A lopper's ratchet links and spring sit beside its driving lever and need a guard against twigs and fingers. This is the front one of two guards that meet at the lever's middle plane.

Datum: lever pivot on that plane, x toward the blade's tip, y toward its tail; mm.

- Lever: 5 thick, 22 wide along x.
- Link bolt at (-34, 0): a 10 mm shoulder ends at height 5.5, then M8 with a nut.
- M4 bolt at (-82.5, -2.5), to clamp the guard on the lever's face.
- Spring anchor at (-80.5, -18.5): its 5.5 mm head needs steadying.
- Link: outer face at height 5.15; its long arm leaves toward +y.
- A nut on the link's tail, 8.1 across corners, rises to height 10.3. It swings at radius 18.5 about the link bolt, from -122° to -75°.
- No cutting load; rain and knocks.
- 50,000 a year.

A thin shell is enough here, and at this volume a press tool pays. The cover is 1.5 mm DC01 sheet, blanked, pressed, pierced and plated.

Its inner face stands at 5.5 mm, level with the link bolt's shoulder. The M8 nut therefore clamps the sheet on the shoulder and leaves the link 0.35 mm free. Toward the rear a pad is sunk 3 mm to lie on the lever's face, where the M4 bolt holds it. Its sides slope at 33°, which draws more easily than an upright step.

The -y side turns down to 0.15 mm from the middle plane and closes off the spring. The +y side stays open for the link's arm. A curved window, 12.5 mm wide, leaves about 2 mm each side of the tail nut's corners, and 0.6 mm at its tighter end.

The holes are pierced after forming, so they stay in place: 8.2, 4.2 and, over the anchor's head, 5.7 mm.

The model, in FreeCAD:

```python
"""Front cover."""

import math

import FreeCAD as App
import Part
from FreeCAD import Vector

PLATE = 5
COVER_T = 1.5
PLAY = 0.2
M8, M4 = 8, 4  # ISO metric coarse threads for ISO 10511 lock nuts
LINK_PIVOT = Vector(-34, 0, 0)
TAIL = Vector(0, -18.5, 0)
COVER_H, COVER_R, FLANGE_Y, SEAM, PAD_RAMP = 7, 1.5, -30, 0.3, 33
COVER = [(-90.5, 2.5, 5), (-65, 11.3, 8), (-23.5, 11.3, 13), (-24.5, -9, 4), (-18.5, -13, 6), (-18.5, -28, 9), (-31, -28, 0),
         (-31, -33, 0), (-77, -33, 0), (-77, -28, 0), (-81.5, -28, 6), (-90.8, -12, 3)]
PAD = [(-110, 25, 0), (-69, 25, 0), (-55.5, -9, 2), (-110, -9, 0)]
PAD_H = PLATE / 2 + COVER_T
COVER_BOLT, ANCHOR, ANCHOR_HEAD = Vector(-82.5, -2.5, 0), Vector(-80.5, TAIL.y, 0), (5.5, 1.2)
WINDOW_W, WINDOW_FROM, WINDOW_ARC = 12.5, -117, 44.5
UP = Vector(0, 0, 1)


def outline(corners):
    """A closed wire through corners (x, y, corner radius)."""
    points = [Vector(x, y, 0) for x, y, _ in corners]
    bends = []
    for i, (_, _, radius) in enumerate(corners):
        point = points[i]
        back = (points[i - 1] - point).normalize()
        ahead = (points[(i + 1) % len(points)] - point).normalize()
        half = back.getAngle(ahead) / 2
        reach = radius / math.tan(half)
        middle = point + (back + ahead).normalize() * (radius / math.sin(half) - radius)
        bends.append((point + back * reach, middle, point + ahead * reach, radius))

    edges = []
    for i, (start, middle, end, radius) in enumerate(bends):
        if radius:
            edges.append(Part.Arc(start, middle, end).toShape())
        edges.append(Part.LineSegment(end, bends[(i + 1) % len(bends)][0]).toShape())
    return Part.Wire(edges)


def pad_form(inset, floor, height):
    """The space above the pad, with its ramp running round the rounded corner."""
    (x1, y1, _), (x2, y2, radius), (left, _, _) = PAD[1:]
    side = Vector(x1 - x2, y1 - y2, 0)
    turn = Vector(1, 0, 0).getAngle(side)
    centre = Vector(x2 - radius * math.tan(turn / 2), y2 + radius, floor)

    foot = radius + 1 + inset * math.tan(math.radians(PAD_RAMP / 2))
    crest = foot + height / math.tan(math.radians(PAD_RAMP))
    ramp = Part.Face(Part.makePolygon([
        centre,
        centre + Vector(0, -foot, 0),
        centre + Vector(0, -crest, height),
        centre + Vector(0, 0, height),
        centre,
    ]))
    core = Part.Face(Part.makePolygon([
        centre,
        centre + side,
        Vector(left, centre.y + side.y, floor),
        Vector(left, centre.y, floor),
        centre,
    ]))
    turn = math.degrees(turn)
    return core.extrude(UP * height).multiFuse([
        ramp.extrude(Vector(left - centre.x, 0, 0)),
        ramp.revolve(centre, UP, turn),
        ramp.rotated(centre, UP, turn).extrude(side),
    ]).removeSplitter()


def cover_form(inset):
    """The solid under the cover's outer face, or under a face that lies inset below it."""
    top, sunk = COVER_H - inset, COVER_H - PAD_H
    front = FLANGE_Y + inset
    form = Part.makeBox(96, 50 - inset, top + 10, Vector(-55 - 96 / 2, front, -10))
    rim = [
        e for e in form.Edges
        if abs(e.CenterOfMass.z - top) < 0.01 and abs(e.CenterOfMass.y - front) < 0.01
    ]
    form = form.makeFillet(COVER_R + COVER_T - inset, rim)
    form = form.cut(pad_form(inset, top - sunk, sunk + 0.5)).removeSplitter()
    for z, radius in ((top - sunk, 1.5 + inset), (top, 1.5 + COVER_T - inset)):
        level = [
            e for e in form.Edges
            if abs(e.CenterOfMass.z - z) < 0.01 and -100 < e.CenterOfMass.x < -45 and -20 < e.CenterOfMass.y < 15
        ]
        form = form.makeFillet(radius, level)
    return form


def cover_holes(bolt, rivet):
    holes = []
    for centre, size in ((LINK_PIVOT, bolt + PLAY), (COVER_BOLT, M4 + PLAY), (ANCHOR, rivet + PLAY)):
        holes.append(Part.makeCylinder(size / 2, COVER_H + 1, centre))

    def swing(radius, angle, along=0):
        c, s = math.cos(math.radians(angle)), math.sin(math.radians(angle))
        return LINK_PIVOT + Vector(radius * c - along * s, radius * s + along * c, 0)

    inner, outer = TAIL.Length - WINDOW_W / 2, TAIL.Length + WINDOW_W / 2
    middle, end = WINDOW_FROM + WINDOW_ARC / 2, WINDOW_FROM + WINDOW_ARC
    window = Part.Wire([
        Part.Arc(swing(outer, WINDOW_FROM), swing(outer, middle), swing(outer, end)).toShape(),
        Part.Arc(swing(outer, end), swing(TAIL.Length, end, WINDOW_W / 2), swing(inner, end)).toShape(),
        Part.Arc(swing(inner, end), swing(inner, middle), swing(inner, WINDOW_FROM)).toShape(),
        Part.Arc(swing(inner, WINDOW_FROM), swing(TAIL.Length, WINDOW_FROM, -WINDOW_W / 2),
                 swing(outer, WINDOW_FROM)).toShape(),
    ])
    holes.append(Part.Face(window).extrude(UP * (COVER_H + 1)))
    return holes


bolt = M8
rivet = ANCHOR_HEAD[0]

cover = Part.Face(outline(COVER)).extrude(UP * COVER_H)
cover.translate(Vector(0, 0, SEAM / 2))
cover = cover.common(cover_form(0))
cover = cover.cut(cover_form(COVER_T))
for hole in cover_holes(bolt, rivet):
    cover = cover.cut(hole)

result = cover.removeSplitter()
Part.show(result)
```
